- This plate is the driven side of a teaching robot's forearm: the elbow chain turns it, and it carries the servo that tilts the wrist.
- Datum: elbow axis, u toward the wrist, v 90 degrees counter-clockwise from u as seen from outside, angles from u toward v.
- At the elbow: a bush 10 outside, pressed in from the outer face. On the inner face, a sprocket hub held by four M4 screws at 20 mm radius, the first at 45.4 degrees; 11.7 N m at most.
- The upper arm's plate passes 1.25 mm outside. Its 8 mm stop pin, at 50 mm radius, reaches 4.25 mm into this plate's thickness and must run free from 135 to 284 degrees, then stop the joint.
- Servo: body 66 x 30 centred at u 146.5, ears on the outer face, M4 screws at u 109 and 184, v ±8.9; 2.4 N m.
- Its plug, 7.9 x 2.7, passes inward near (98, -14).
- 8 mm cross ties, M3: (47, 32.5), (70, -28), (113, ±24.5).
- Quantity: 200 a year, for classrooms.

Everything is reached from the two faces, so the plate is routed from 6 mm ABS sheet.

The hub's four screws share 11.7 N m at 20 mm radius, or 146 N each. Their heads are countersunk, because the neighbouring plate passes 1.25 mm away.

The stop is cut into the rim of the 53.5 mm round end: a track 9 mm wide for the 8 mm pin, continued one degree past each end of the travel. The plate itself thus limits the joint, without another part.

The servo drops into a window of 66.5 x 30.5 mm and hangs by its ears. The wrist end has a radius of 30 mm, which leaves 8.5 mm of plate between the window's corners and the rim. Only 2 mm stands between the window's ends and the ears' screw holes, but the servo's 2.4 N m puts just 16 N on each screw, mostly along those ends. From there the plate widens toward the elbow and takes in the ties, which stand in seats 1 mm deep. A slot of 10 x 5.4 mm lets the servo's plug through.

The model, in build123d:

```python
"""Near forearm plate."""

import math
from build123d import *

FORE_L = 163
UPPER_ANGLE = 63
FORE_ANGLE = 21
ELBOW_RANGE = (-62, 87)
CLEAR = {3: 3.4, 4: 4.5, 5: 5.3}
SUNK_HEAD = {3: 6.72, 4: 8.96, 5: 11.2}  # ISO 10642
LEAD_IN = 0.4
PLATE_T = 6
SEAT = 1
SPACER_D = 8
SEAT_D = 8.1
INSIDE_R, OUTSIDE_R = 3, 1.5
SLOT_L, SLOT_W = 13, 5.4
ELBOW_R = 53.5
WRIST_R = 30
FORE_HALF = (42.5, 25)
FORE_SPACERS = [(47, 32.5), (70, -28), (113, 24.5), (113, -24.5)]
LEAD_SLOT, LEAD_SLOT_L = (98, -14), 10  # passes a servo's plug
CUP_SEAT = 20
CUP_T = 3.5
BUSH_SEAT = 10
ELBOW_STOP_R = 50
OVERRUN = 1
CHAIN_PITCH = 6.35
SMALL_TEETH = 10
LARGE_TEETH = 45
ELBOW_LINKS = 71
HUB_BOLTS = 20
GIANT = dict(length=66, width=30, corner=2.5, ears=83, ear_t=4, pitch=(75, 17.8), hole=5.5, up=15, down=41, axis=16.5, collar=18, collar_h=2,
             spline=8, teeth=15, top=23, screw=4, head=4.4, floor=[(-46.5, 12), (-46.5, -12), (13.5, 12), (13.5, -12), (-27, -12), (-9, 12)])
WINDOW_PLAY = 0.5
WINDOW_R = 2.8


def polar(r, angle, about=(0, 0)):
    return about[0] + r * math.cos(math.radians(angle)), about[1] + r * math.sin(math.radians(angle))


def ring(r, count, start=0):
    return [polar(r, start + 360 * k / count) for k in range(count)]


def heading(a, b):
    return math.degrees(math.atan2(b[1] - a[1], b[0] - a[0]))


def pitch_radius(teeth):
    return CHAIN_PITCH / 2 / math.sin(math.pi / teeth)


def chain_centres(links):
    """The distance between the sprockets at which a chain of so many links is taut."""
    c = links * CHAIN_PITCH / 2
    for _ in range(12):
        a = math.asin((pitch_radius(SMALL_TEETH) - pitch_radius(LARGE_TEETH)) / c)
        c = (links - SMALL_TEETH * (0.5 + a / math.pi) - LARGE_TEETH * (0.5 - a / math.pi)) * CHAIN_PITCH / 2 / math.cos(a)
    return c


def chain_pins(links):
    """The chain's pins, clockwise from the top of the small sprocket at the origin; the large sprocket lies along +x."""
    c, r1, r2 = chain_centres(links), pitch_radius(SMALL_TEETH), pitch_radius(LARGE_TEETH)
    a = math.degrees(math.asin((r1 - r2) / c))
    run, wrap = c * math.cos(math.radians(a)) / CHAIN_PITCH, LARGE_TEETH * (0.5 - a / 180)
    pins = []
    for s in range(links):
        if s < run:
            pins.append(polar(s * CHAIN_PITCH, -a, polar(r1, 90 - a)))
        elif s < run + wrap:
            pins.append(polar(r2, 90 - a - (s - run) * 360 / LARGE_TEETH, (c, 0)))
        elif s < 2 * run + wrap:
            pins.append(polar((s - run - wrap) * CHAIN_PITCH, 180 + a, polar(r2, a - 90, (c, 0))))
        else:
            pins.append(polar(r1, a - 90 - (s - 2 * run - wrap) * 360 / SMALL_TEETH))
    return pins


def sprocket_turns(links):
    """How far the small and the large sprocket are turned, so that their seats lie under the rollers."""
    pins, c = chain_pins(links), chain_centres(links)
    step = 360 / LARGE_TEETH
    return heading((0, 0), pins[-2]), (heading((c, 0), max(pins)) + step / 2) % step - step / 2


def ear_holes(servo):
    middle = servo["axis"] - servo["length"] / 2
    return [(middle + i * servo["pitch"][0] / 2, k * servo["pitch"][1] / 2) for i in (-1, 1) for k in (-1, 1)]


ELBOW_HUB_TURN = UPPER_ANGLE - FORE_ANGLE + sprocket_turns(ELBOW_LINKS)[1]
FORE_EARS = [(FORE_L + x, y) for x, y in ear_holes(GIANT)]
HANG = (Align.CENTER, Align.CENTER, Align.MAX)
FLIP = Rot(180, 0, 0)


def holes(points, d):
    with Locations(*points):
        Cylinder(d / 2, 400, mode=Mode.SUBTRACT)


def seats(points, d, z, depth=SEAT):
    """Flat-bottomed recesses in the face at z."""
    with Locations(*[(x, y, z) for x, y in points]):
        Cylinder(d / 2, 2 * depth, mode=Mode.SUBTRACT)


def countersunk(points, m, z, up=True, threaded=False):
    holes(points, m if threaded else CLEAR[m])
    with Locations(*[Pos(x, y, z) if up else Pos(x, y, z) * FLIP for x, y in points]):
        Cone(0, SUNK_HEAD[m] / 2, SUNK_HEAD[m] / 2, align=HANG, mode=Mode.SUBTRACT)


def reamed(points, d, z):
    """Holes with a lead-in on the face at z."""
    holes(points, d)
    with Locations(*[Pos(x, y, z) if z else Pos(x, y) * FLIP for x, y in points]):
        Cone(d / 2 - 1, d / 2 + LEAD_IN, 1 + LEAD_IN, align=HANG, mode=Mode.SUBTRACT)


def bush_seat(z):
    reamed([(0, 0)], BUSH_SEAT, z)


def eased(sketch, inside=INSIDE_R, outside=OUTSIDE_R):
    """The outline with the cutter's radius in its inside corners, and its outside corners rounded."""
    face = sketch.face()
    for radius, hollow in ((inside, True), (outside, False)):
        corners = []
        for corner in face.vertices():
            at = Vector(corner)
            ways = [e.tangent_at(end) * (1 - 2 * end) for e in face.edges() for end in (0, 1) if (e.position_at(end) - at).length < 1e-4]
            if (between := ways[0] + ways[1]).length > 0.03 and face.is_inside(at + between.normalized() * 0.1) != hollow:
                corners.append(corner)
        face = face.fillet_2d(radius, corners) if corners and radius else face
    return face


def window(servo, at, angle=0):
    with BuildSketch() as cut:
        with Locations(Pos(*at) * Rot(0, 0, angle) * Pos(servo["axis"] - servo["length"] / 2, 0)):
            RectangleRounded(servo["length"] + WINDOW_PLAY, servo["width"] + WINDOW_PLAY, WINDOW_R)
    return cut.sketch


def slots(points, angle, length=SLOT_L):
    with BuildSketch() as cut:
        with Locations(*points):
            SlotOverall(length, SLOT_W, rotation=angle)
    return cut.sketch


def stop_track(r, start, end):
    """The room in a plate's rim in which the stop pin runs."""
    with BuildSketch() as track:
        SlotArc(CenterArc((0, 0), r, start - OVERRUN, end - start + 2 * OVERRUN, mode=Mode.PRIVATE), SPACER_D + 1)
    return track.sketch


def frame_holes(spacers, m, pivot, inner):
    """Seats and screw holes for spacers and posts, and for the cup of the next joint's shaft."""
    holes(spacers, CLEAR[m])
    seats(spacers, SEAT_D, inner)
    if pivot:
        holes([pivot], CLEAR[5])
        seats([pivot], CUP_SEAT, inner, CUP_T)


def link_outline(length, halves, radii, track=None):
    with BuildSketch() as outline:
        Polygon((0, halves[0]), (0, -halves[0]), (length, -halves[1]), (length, halves[1]), align=None)
        for u, r in zip((0, length), radii):
            with Locations((u, 0)):
                Circle(r)
        if track:
            add(stop_track(*track), mode=Mode.SUBTRACT)
    return eased(outline.sketch, outside=1)


pin = 180 + UPPER_ANGLE - FORE_ANGLE
outline = link_outline(FORE_L, FORE_HALF, (ELBOW_R, WRIST_R), (ELBOW_STOP_R, pin - ELBOW_RANGE[1], pin - ELBOW_RANGE[0]))
with BuildPart() as plate:
    extrude(outline, PLATE_T, dir=(0, 0, 1))
    frame_holes(FORE_SPACERS, 3, None, 0)
    bush_seat(PLATE_T)
    countersunk(ring(HUB_BOLTS, 4, ELBOW_HUB_TURN), 4, PLATE_T)
    extrude(window(GIANT, (FORE_L, 0)), PLATE_T, mode=Mode.SUBTRACT)
    holes(FORE_EARS, CLEAR[4])
    extrude(slots([LEAD_SLOT], 90, LEAD_SLOT_L), PLATE_T, mode=Mode.SUBTRACT)

result = plate.part
```
